A turning bronze nut raises and lowers a capacitor's electrodes by 21 mm through this part, which does not turn. Its lower face is the datum. It is brazed near 800 °C into a bronze tube with a 14 mm seat, 4 mm deep, and closes the vacuum there. The nut has an M6 × 1 thread which, at the lowest position, lies from 31.5 to 43 mm. A ledge with a 6.6 mm hole, its underside at 26 mm, must stop the part after the full travel. A stop washer rests on the nut at 43 mm; its slot, 4.5 mm wide and 2 mm deep, must be kept from turning, and an M3 screw holds it down, reaching 6 mm in. Steady pull is 168 N; against the ledge it is 3.8 kN with 2 N m. Yearly: 2,000.

The stop load, not the steady pull, sizes this part. I take 17-4PH stainless steel, which is strong and stands the braze, and turn it from bar.

The head is 13.94 mm across, 0.06 mm under its seat, and plated with nickel so that filler wets it. At 5 mm high it meets the ledge after exactly 21 mm.

Above it a neck, 4.6 mm across and 3 mm long, gives the thread a run-out. Against the ledge it is the weakest section: 3.8 kN over 16.6 mm² is 229 MPa, and 2 N m adds 105 MPa of shear, about 292 MPa combined. The M6 thread starts at 8 mm, so the nut stays fully engaged at the top of the stroke.

The screw ends at 45 mm, 2 mm above the washer's seat. Two flats there, 4.46 mm apart, fit the slot. The M3 thread is 7.5 mm deep in a 9 mm hole, which gives the tap its run-out.

The part in build123d (millimetres):

```python
"""Lead screw. Its head seals the guide tube, and meets the bearing ledge at least capacitance."""

from build123d import *

BRAZE_GAP = 0.06  # off the diameter of each brazed spigot
RUN_GAP = 0.04  # off the width across the flats, in the washer's slot
EDGE = 0.3  # broken edges
CAN_H = 65
BASE_RIM = 3
SHOULDER_H = 6
RING_H = 4
RING_SEAT = 0.5
INSULATOR_H = 31
FLANGE_H = 8.5
STROKE = 21
LEAD_D = 6
RELIEF_D = 4.6
RELIEF_H = 3
HEAD_D = 14
HEAD_H = 5
STOP_D = 3
STOP_PITCH = 0.5
STOP_THREAD = 7.5
STOP_DRILLED = 9
KEY_W, KEY_H = 4.5, 2  # flats on the lead screw's tip, in a slot of the stop washer
BEARING_H = 5
LEDGE_H = 2
BEARING_DEPTH = 18
NUT_THREAD = 10  # from the nut's shoulder to the step that stops the screw
SHOULDER_Z = BASE_RIM + CAN_H
RING_Z = SHOULDER_Z + SHOULDER_H
INSULATOR_Z = RING_Z + RING_H
FLANGE_Z = INSULATOR_Z + INSULATOR_H + RING_H - RING_SEAT
TOP_Z = FLANGE_Z + FLANGE_H
BEARING_Z = TOP_Z - BEARING_DEPTH
NUT_Z = BEARING_Z + BEARING_H
STOP_Z = NUT_Z + NUT_THREAD
LEAD_Z = BEARING_Z - LEDGE_H - STROKE - HEAD_H
LEAD_H = STOP_Z + KEY_H - LEAD_Z
UP = (Align.CENTER, Align.CENTER, Align.MIN)


def boss(d, z0, z1, mode=Mode.ADD):
    """A round feature from z0 up to z1."""
    with Locations((0, 0, z0)):
        Cylinder(d / 2, z1 - z0, align=UP, mode=mode)


def bore(d, z0, z1):
    boss(d, z0, z1, Mode.SUBTRACT)


def rims(piece, *places):
    """The round edges at these (diameter, height)."""
    return [edge for edge in piece.edges().filter_by(GeomType.CIRCLE)
            if any(abs(2 * edge.radius - d) + abs(edge.arc_center.Z - z) < 0.01 for d, z in places)]


with BuildPart() as screw:
    boss(HEAD_D - BRAZE_GAP, 0, HEAD_H)
    chamfer(screw.edges().filter_by(GeomType.CIRCLE), EDGE)
    boss(RELIEF_D, HEAD_H, HEAD_H + RELIEF_H)
    boss(LEAD_D, HEAD_H + RELIEF_H, LEAD_H)
    chamfer(rims(screw, (LEAD_D, LEAD_H)), (LEAD_D - RELIEF_D) / 2)
    bore(STOP_D - STOP_PITCH, LEAD_H - STOP_DRILLED, LEAD_H)
    bore(STOP_D, LEAD_H - STOP_THREAD, LEAD_H)
    with Locations((0, 0, LEAD_H - KEY_H)), GridLocations(0, KEY_W - RUN_GAP + LEAD_D, 1, 2):
        Box(LEAD_D, LEAD_D, KEY_H, align=UP, mode=Mode.SUBTRACT)

result = screw.part
```
